- One of two legs under the outer end of a belt conveyor.
- Top: meets the flat underside of a 10 mm cross plate, 830 mm above the floor. One countersunk M10 × 30 screw comes down through that plate on the leg's axis.
- Bottom: a levelling foot with an M10 stud. Its stud enters the leg from 63 mm above the floor, 35 mm deep, and can be turned 5 mm further in.
- Load: 300 N down; a knock of 200 N from the side at mid-height.
- Available width on the plate: 90 mm along the belt, 45 mm across it.
- Sensors or guards may be clamped on later without drilling.
- Dry hall. 160 a year.

A stock slotted extrusion of 80 × 40 mm answers most of this: it fits under the plate, takes clamp-on parts in its 8 mm slots, and has a core hole for M10. Only sawing, tapping and anodising remain, which suits 160 a year.

The length is 830 − 63 = 767 mm. The top thread is 25 mm deep, because the screw reaches 20 mm into the leg. The bottom thread is 40 mm deep: it takes the stud's 35 mm and leaves 5 mm for lowering.

The downward load is slight: 300 N on about 1,070 mm² is 0.3 N/mm². The knock matters more. The foot only stands on the floor and may slip, so the plate alone has to hold the leg. Across the weak side the knock then bends it by 200 × 767/2 = 77,000 N mm, and with a section modulus near 9,800 mm³ the stress is 8 N/mm², which is still slight. The one screw at the top must hold the same moment: the leg would tip over its edge, 20 mm from the axis, so the screw has to clamp with at least 77,000/20 = 3,900 N. Tightened to 30 N m, an M10 clamps with about 15,000 N. The 80 mm side stands along the belt.

The part in CadQuery (millimetres):

```python
"""Leg, upright: z = 0 is its lower end, 63 above the floor; x runs along the belt."""

import cadquery as cq

RAIL_H = 200
SILL_Z = 600
SILL_TOP = SILL_Z + RAIL_H
THRESHOLD_H = 30
DECK = SILL_TOP + THRESHOLD_H  # underside of the cross plate, above the floor
LEG_W = 80
LEG_T = 40
LEG_Z = 63
PITCH = {10: 1.5}

LEG_L, LEG_CORE = DECK - LEG_Z, 10 - PITCH[10]
LEG_SLOT = [(-4, 0), (-4, 3), (-8, 3), (-8, 8), (-4, 12), (4, 12), (8, 8), (8, 3), (4, 3), (4, 0)]  # slot 8
LEG_HALF = [(-LEG_W / 2, -LEG_T / 2), *((x, y - LEG_T / 2) for x, y in LEG_SLOT), (LEG_W / 2, -LEG_T / 2)]
LEG_OUTLINE = LEG_HALF + [(-x, -y) for x, y in LEG_HALF]
LEG_VOIDS = [[(s * x, s * y) for x, y in ((11, -17), (37, -17), (37, 17), (11, 17))] for s in (-1, 1)]

leg = (
    cq.Workplane("XY")
    .polyline(LEG_OUTLINE).close()
    .polyline(LEG_VOIDS[0]).close()
    .polyline(LEG_VOIDS[1]).close()
    .extrude(LEG_L)
    .cut(cq.Workplane("XY").circle(LEG_CORE / 2).extrude(LEG_L))
    .cut(cq.Workplane("XY").circle(10 / 2).extrude(40))
    .cut(cq.Workplane("XY", origin=(0, 0, LEG_L)).circle(10 / 2).extrude(-25))
)

result = leg
```
